- Seals the lid of a motor's terminal box against oil mist and coolant splash.
- Datum: middle of the box's flat rim.
- Rim: 81 x 69 with 5.5 mm corners, and a rounded ear of radius 6.5 at (-43, 0).
- Mouth of the box: about 72 x 61, with its two corners at +x cut off at 45°.
- Three M3 lid screws at (34, ±28) and (-43, 0), each through a steel ring 6 across and 1 thick. The rings set the gap between rim and lid.
- The lid is 1 mm sheet steel and must not bow between its three screws.
- Up to about 90 °C. Opened for wiring and closed again.
- 6,000 a year.

Three screws and a thin lid can't squeeze solid rubber evenly, so the gasket is soft: closed-cell nitrile sponge, which stands oil. It is 1.5 mm thick when free, and the steel rings stop it at 1 mm. A squeeze of one third takes up small waves in the sheet, and no fitter can overdo it.

It is cut from sheet on a steel-rule die, a cheap tool for a flat shape. The outside follows the rim and its ear. The window is 72 x 60 mm, which leaves a band 4.5 mm wide along the sides.

At the +x corners the window is cut off by 13 mm, so that it passes inside the screws. The 6 mm holes fit round the steel rings and hold them during assembly. At least 3.3 mm of sponge remains round each, so no screw opens a way in.

The part in OpenSCAD (millimetres):

```openscad
// Lid gasket.

$fn = 96;

RIM_L = 81;
RIM_W = 69;
RIM_R = 5.5;
LID_GASKET_T = 1.5;  // sponge, squeezed by a third down to three steel rings
LID_STOP = [3, 6, 1];
LID_LAND = 4.5;
LID_SCREWS = [[34, -28], [34, 28], [-43, 0]];
EAR_R = 6.5;

eps = 0.01;

module rim_outline() {
    offset(r = -4) offset(delta = 4) {
        offset(r = RIM_R)
            square([RIM_L - 2 * RIM_R, RIM_W - 2 * RIM_R], center = true);
        translate(LID_SCREWS[2])
            circle(EAR_R);
    }
}

// It follows the box's mouth, and passes inside the three stops.
module lid_gasket_window() {
    x = RIM_L / 2 - LID_LAND;
    y = RIM_W / 2 - LID_LAND;
    cut = 13;
    r_square = 5;
    r_cut = 4;
    setback = r_cut * tan(22.5);  // from a 45 degree corner to its arc's centre

    hull()
        for (side = [0, 1])
            mirror([0, side]) {
                translate([-x + r_square, y - r_square]) circle(r_square);
                translate([x - cut - setback, y - r_cut]) circle(r_cut);
                translate([x - r_cut, y - cut - setback]) circle(r_cut);
            }
}

module lid_gasket() {
    difference() {
        linear_extrude(LID_GASKET_T)
            rim_outline();
        translate([0, 0, -eps])
            linear_extrude(LID_GASKET_T + 2 * eps) {
                lid_gasket_window();
                for (p = LID_SCREWS)
                    translate(p) circle(d = LID_STOP[1]);
            }
    }
}

lid_gasket();
```
